Three small blades swing freely on the rim of a mower's disc and do the cutting. The disc is 100 mm in radius and turns at 2,900 rpm, in either direction. Each pivot is a screw at 94 mm radius, with a shoulder 5 mm across and 1 mm long under a 9 mm head. The blades must sweep a 240 mm circle, and the guard's inner wall begins at 126 mm radius. They cut damp grass, hit twigs and stones, and are changed by the owner, who should get as much use as possible from each. The mowers take 60,000 a year, before spares.

A blade that may hit a stone should be light and hard. This one is 420 stainless, blanked and pierced at 0.6 mm, hardened to 52 HRC and ground. It weighs about 2.6 g, so at full speed it is held out by only 0.0026 × 304² × 0.10 = 24 N, and a stone can push it back.

It measures 38 by 18 mm. From the pivot it reaches 25.5 mm, which puts the middle of its end at 119.5 mm radius. The hole's play lets it out by another 0.15 mm, and the corners, 9 mm to either side, then run at √(119.65² + 9²) = 120.0 mm and sweep the 240 mm circle. A corner is 27.0 mm from the pivot, so as the blade swings it can come out to 94 + 0.15 + 27.0 = 121.2 mm, which still leaves at least 4.8 mm to the guard.

Both long edges are ground at 15°, because the disc turns either way. Two holes, 13 mm apart and placed alike from the ends, let the owner turn the blade end for end and use fresh edge. The holes are 5.3 mm on a 5 mm shoulder, and the 0.6 mm thickness sits in a 1 mm gap, so the blade always swings.

The model, in CadQuery:

```python
"""Blade. It swings on the hole at the origin, and is turned end for end when worn."""

import math
import cadquery as cq

BLADE_L, BLADE_W, BLADE_T, BLADE_HOLE, BLADE_PITCH, BEVEL = 38, 18, 0.61, 5.3, 13, 15

land = BLADE_T / math.tan(math.radians(BEVEL))
blade = (
    cq.Workplane("YZ", origin=((BLADE_PITCH - BLADE_L) / 2, 0, 0))
    .polyline([
        (-BLADE_W / 2, 0),
        (BLADE_W / 2, 0),
        (BLADE_W / 2 - land, BLADE_T),
        (-BLADE_W / 2 + land, BLADE_T),
    ])
    .close()
    .extrude(BLADE_L)
    .faces(">Z")
    .workplane(origin=(0, 0, 0))
    .pushPoints([(0, 0), (BLADE_PITCH, 0)])
    .hole(BLADE_HOLE)
)

result = blade
```
